A plastic cap closes the shoulder of a robot arm, and the joint between them must keep out dust and splashes to IP54 yet be opened for service. The housing's flat rim is at least 216 mm across outside; its opening is slightly oval, 190 by 193 mm, on the same centre. Three screws at 120° on a 102.5 mm radius pass through sleeves of Ø5 mm that hold the cap 2 mm off the rim, and round each screw the cap's flat face reaches 11.5 mm in from its edge, elsewhere 3 mm. 300 a year.

The sleeves set the gap, so the seal only has to fill it with a known squeeze. Foam 3 mm thick is pressed to 2 mm, by a third of its height, which a light plastic cap can do with three small screws.

The ring is 216 mm outside and 194 mm inside. That inner edge stays just outside the oval opening's 193 mm, so no foam hangs into the housing. The 11 mm width also leaves 3 mm of foam on both sides of each Ø5 hole, so the seal runs on unbroken inside the screws. The ring is laser-cut from sheet, which needs no tool at 300 a year.

The model, in OpenSCAD:

```openscad
// Gasket 216.

$fn = 360;

GASKET = 3;
CAP_SPACER = [3.2, 5];
SHOULDER_R = 108;

eps = 0.01;

function polar(r, angle) = [r * cos(angle), r * sin(angle)];

function angles(count, first = 0) = [for (k = [0 : count - 1]) first + 360 / count * k];

function cap_screw_points(r) = [for (a = angles(3)) polar(r - 5.5, a)];

module gasket(r) {
    difference() {
        cylinder(r = r, h = GASKET);
        translate([0, 0, -eps])
            cylinder(r = r - 11, h = GASKET + 2 * eps);
        for (p = cap_screw_points(r))
            translate([p.x, p.y, -eps])
                cylinder(d = CAP_SPACER[1], h = GASKET + 2 * eps, $fn = 96);
    }
}

gasket(SHOULDER_R);
```
